A robot vacuum drags a damp cloth behind its wheels, and this part holds the cloth. Positions are from the carrier's centre, heights from the floor.

The belly is at 11 mm, with 180 x 85 mm of free area. At each side a slot leads up through the belly to a ledge at 18.5, open above. There it spans 67.9 to 71.15 mm from the centre and is 8.4 mm wide fore and aft. Two springs, 6 mm outside and 5.2 mm inside, push down from pockets 61 mm to each side, whose roofs are at 21.2. They are 20 mm long when free and should be about 16 mm long on a level floor.

The cloth, with its two self-adhesive hook tapes of 20 x 50 mm, fills the lowest 3 mm. The carrier must float 5 mm up and 2 mm down, ride over edges when driven forward, and come off by hand without tools. Water and floor cleaner reach it daily. Plan for 60,000 a year.

Clipping on, floating and being guided can all be done by one pair of hooks, so the carrier is a single ABS moulding without screws.

The plate is 150 x 70 mm and 3 mm thick, from height 3 to 6. That leaves exactly the 5 mm of rise below the belly. A shallow pocket on top thins it to 2.2 mm.

The hooks rise at 71 mm from the centre through the slots. Their barbs sit 2 mm above the ledge on a level floor, which sets the drop. Each barb stands out 0.8 mm and must bend in by 0.65 mm to pass. On a leg 2 mm thick and about 16 mm long that strains the ABS by 1.5 x 2 x 0.65 / 16² = 0.8 %. The barb's underside slopes at 45 degrees, so a firm pull releases it.

Two pegs, 5.5 mm across, grip the springs so that they stay with the carrier. The springs' inside varies by about 0.15 mm either way, so pegs only 0.04 mm larger than its nominal size would leave the widest springs 0.11 mm loose, and these could drop off when the carrier is taken out. At 5.5 mm the pegs still grip the widest spring by 0.15 mm, and their tips taper to 4.8 mm, so that the narrowest, 5.05 mm inside, goes on too. The front edge is bevelled underneath to climb edges. Windows under the barbs let the mould form them without slides.

The part in build123d (millimetres):

```python
"""Mop carrier. It clips into the belly with 10 N and pulls out with 20; its two hooks guide it, and two springs press it on the floor."""

from build123d import *

WALL, THIN, DRAFT = 2.5, 2, 1
BELLY = 11
FLOOR = BELLY + WALL
MOP_L = 150
MOP_W = 70
MOP_Z = 3
MOP_T = 3
MOP_SAG = 2
MOP_BEVEL = 4
HOOK_X, HOOK_T, HOOK_W, HOOK_BARB, RIB_TOP = 71, 2, 8, 0.8, FLOOR + 5
MOP_SPRING = (0.4, 6)
MOP_SPRING_X = 61
MOP_SPRING_Z = MOP_Z + 2.2
CUT = Mode.SUBTRACT


def paired(points):
    """The points on the right, then their mirror images."""
    return [(side * x, y) for side in (1, -1) for x, y in points]


def radial(angle, r=0, z=0):
    """A frame whose x points outward."""
    return Rot(0, 0, angle) * Pos(r, 0, z)


def outline(points, r=0):
    with BuildSketch() as s:
        Polygon(*points, align=None)
        if r:
            fillet(s.vertices(), r)
    return s.sketch


def plate(length, width, r=0, at=((0, 0),)):
    with BuildSketch() as s:
        with Locations(*at):
            RectangleRounded(length, width, r) if r else Rectangle(length, width)
    return s.sketch


def field(x0, x1, y0, y1, r=0):
    return plate(abs(x1 - x0), abs(y1 - y0), r, [((x0 + x1) / 2, (y0 + y1) / 2)])


def discs(d, at=((0, 0),)):
    with BuildSketch() as s:
        with Locations(*at):
            Circle(d / 2)
    return s.sketch


def drafted(sketch, z0, z1, draft=DRAFT):
    """Solids that have the sketch's size at z0 and narrow toward z1."""
    neutral = Plane((0, 0, z0), z_dir=(0, 0, z1 - z0))
    solids = extrude(Pos(0, 0, z0) * sketch, amount=abs(z1 - z0), dir=neutral.z_dir, mode=Mode.PRIVATE).solids()
    return [s.draft([f for f in s.faces() if abs(f.normal_at().Z) < 0.5], neutral, draft) if draft else s for s in solids]


def draw(sketch, z0, z1, draft=DRAFT, mode=Mode.ADD, at=(Location(),)):
    """Extrudes a sketch from z0 to z1 with draft, in each of the frames given."""
    solids = drafted(sketch, z0, z1, draft)
    add([place * s for place in at for s in solids], mode=mode)


def block(sketch, z0, z1, mode=Mode.ADD, at=(Location(),)):
    draw(sketch, z0, z1, 0, mode, at)


ALONG_X, ALONG_Y = [Plane.YZ.location], [Plane.XZ.location]  # sketches in (y, z) and (x, z); the second runs toward -y


def barb_window():
    """The room under a hook's barb, open to the carrier's underside."""
    barb = RIB_TOP + MOP_SAG - 0.15
    with BuildPart() as p:
        block(outline([(-0.2, MOP_Z), (2.6, MOP_Z), (HOOK_BARB + 0.8, barb + HOOK_BARB), (HOOK_BARB, barb + HOOK_BARB), (0, barb)]), -HOOK_W, HOOK_W, at=ALONG_Y)
        draw(plate(10, HOOK_W + 1.4), MOP_Z, barb + 4, 1.5, Mode.INTERSECT)
    return p.part


def each(places, piece):
    return [place * piece for place in places]


top, barb, front = MOP_Z + MOP_T, RIB_TOP + MOP_SAG, MOP_W / 2
sides = [radial(a, HOOK_X) for a in (0, 180)]
with BuildPart() as hook:
    block(outline([(-HOOK_T - 0.2, MOP_Z + 1), (HOOK_BARB, MOP_Z + 1), (HOOK_BARB, barb + 1.2), (-0.6, barb + 3.6), (0.2 - HOOK_T, barb + 3.6)]), -HOOK_W, HOOK_W, at=ALONG_Y)
    draw(plate(10, HOOK_W + 0.1), MOP_Z, barb + 4, 0.6, Mode.INTERSECT)
with BuildPart() as p:
    draw(plate(MOP_L, MOP_W, 4), MOP_Z, top, 3)
    draw(field(1.2 - MOP_L / 2, MOP_L / 2 - 1.2, THIN - front, front - MOP_BEVEL - 1, 2), top, MOP_SPRING_Z, 3, CUT)
    block(outline([(front - MOP_BEVEL, MOP_Z), (front + 1, MOP_Z), (front + 1, top - 0.3)]), -MOP_L, MOP_L, CUT, ALONG_X)  # it rides up on edges
    # hooks, and the springs' pegs
    add(each(sides, hook.part))
    add(each(sides, barb_window()), mode=CUT)
    peg, pegs = MOP_SPRING[1] - 2 * MOP_SPRING[0] + 0.3, paired([(MOP_SPRING_X, 0)])  # the springs' inside varies by 0.15 either way
    block(discs(peg, pegs) - discs(2.4, pegs), MOP_SPRING_Z, MOP_SPRING_Z + 2)
    draw(discs(peg, pegs) - discs(2.4, pegs), MOP_SPRING_Z + 2, MOP_SPRING_Z + 3, 20)

result = p.part
```
